A toy tank's right flank is bare between its two wheels. This cover fills it and gives the side some depth. Millimetres: x rearward from midway between the axles, y right from the middle, z up from the floor.

- It sits on a flank at y 29.8 that has two holes of 1.6 mm, at x -10 and 4, z 21, through a wall of 1.6.
- The flank is split by a joint at about z 15, and leans inward from there by 1°, both upward and downward. The cover belongs to the upper half, and the lower half must still come away downward.
- Wheel flanges of 18.2 mm radius turn at x ±40, z 18.5.
- Beyond y 38.2 a belt runs above z 34.9 and below z 2.1.
- Children's fingers press on it; it carries no other load.
- Indoor use; 100,000 a year.

Nothing but fingers loads this cover, so it is a thin hollow shell: black ABS, injection moulded, with an even 1.3 mm wall.

The outline is a teardrop from x -18.2 to 16.5 and z 10.7 to 26.9. It clears both wheel flanges, which come in to x ±21.8. It stands 9 mm off the flank, to y 38.8. That reaches just under the belt's inner edge, but it stays well between the belt's two runs.

The sides lean by 1.5° so that it leaves the mould, and the outer edge is rounded by 1 mm. A bead 0.9 mm wide runs round the foot and widens the face that is cemented. Cement goes on the upper half only, so the joint below stays free. The foot is flat: pressed home on the upper half, the cover tilts by 1° with it, and its lowest edge stands about 0.2 mm off the lower half. Two pegs grow from the inside of the outer face and reach 2 mm past the foot. They are 1.45 mm at the tip and 1.5 at the flank, which leaves 0.1 in the holes and sets the cover's place while the cement dries.

The part in FreeCAD (millimetres):

```python
"""Right pod."""

import math
import FreeCAD as App
import Part
from FreeCAD import Vector

DRAFT = 0.7
THIN = 1.3  # wall
GLUE = 0.05  # bond line
PEG = 1.5
BODY_HALF = 29.8
POD = [(-18.2, 18), (-16.6, 23.5), (-11.5, 26.5), (-4, 26.9), (5, 25.2), (13, 21.9), (16.5, 18), (13, 14.4), (5, 12), (-4, 10.7), (-11.5, 10.7), (-16.6, 13.1)]  # x, z
POD_OUT, POD_PEGS = 38.8, [(-10, 21), (4, 21)]


def boss(root, tip, d):
    """A drafted boss or cored hole, d across at its tip."""
    way = Vector(*tip) - Vector(*root)
    return Part.makeCone(d / 2 + way.Length * math.tan(math.radians(DRAFT)), d / 2, way.Length, Vector(*root), way)


def inset(points, by):
    """A closed outline moved inward."""
    ring = [Vector(x, z, 0) for x, z in points]
    hand = math.copysign(1, sum(a.cross(b).z for a, b in zip(ring, ring[1:] + ring[:1])))
    moved = []
    for before, p, after in zip(ring[-1:] + ring[:-1], ring, ring[1:] + ring[:1]):
        m, n = (Vector(0, 0, hand).cross(way).normalize() for way in (p - before, after - p))
        q = p + (m + n) * (by / (1 + m.dot(n)))
        moved.append((q.x, q.y))
    return moved


def chords(points):
    run = [0.0]
    for a, b in zip(points, points[1:]):
        run.append(run[-1] + math.dist(a, b))
    return run


def pod_form(depth, y0, y1, draft=1.5):
    """The pod's teardrop between two places across, narrowing outward."""
    lean = math.tan(math.radians(draft))
    wires = []
    for y in (y0, y1):
        outline = Part.BSplineCurve()
        outline.interpolate(
            Points=[Vector(x, y, z) for x, z in inset(POD, depth + lean * (y - BODY_HALF))],
            PeriodicFlag=True,
            Parameters=chords(POD + POD[:1]),
        )
        first, last = outline.FirstParameter, outline.LastParameter
        length = outline.length()
        # eight pieces of equal length
        stops = [first] + [outline.parameterAtDistance(length * k / 8, first) for k in range(1, 8)] + [last]
        wires.append(Part.Wire([outline.toShape(a, b) for a, b in zip(stops, stops[1:])]))
    return Part.makeLoft(wires, True, True)


def make_right_pod():
    back = BODY_HALF + GLUE
    pod = pod_form(0, back, POD_OUT)
    pod = pod.makeFillet(1, [e for e in pod.Edges if abs(e.CenterOfMass.y - POD_OUT) < 0.01])
    pod = pod.fuse(pod_form(-0.9, back, back + THIN, 12)).removeSplitter()  # bead round its foot
    pod = pod.cut(pod_form(THIN, back, POD_OUT - THIN))
    pegs = [boss((x, POD_OUT - THIN, z), (x, back - 2, z), PEG - 0.05) for x, z in POD_PEGS]
    return pod.fuse(pegs).removeSplitter()


result = make_right_pod()
Part.show(result)
```
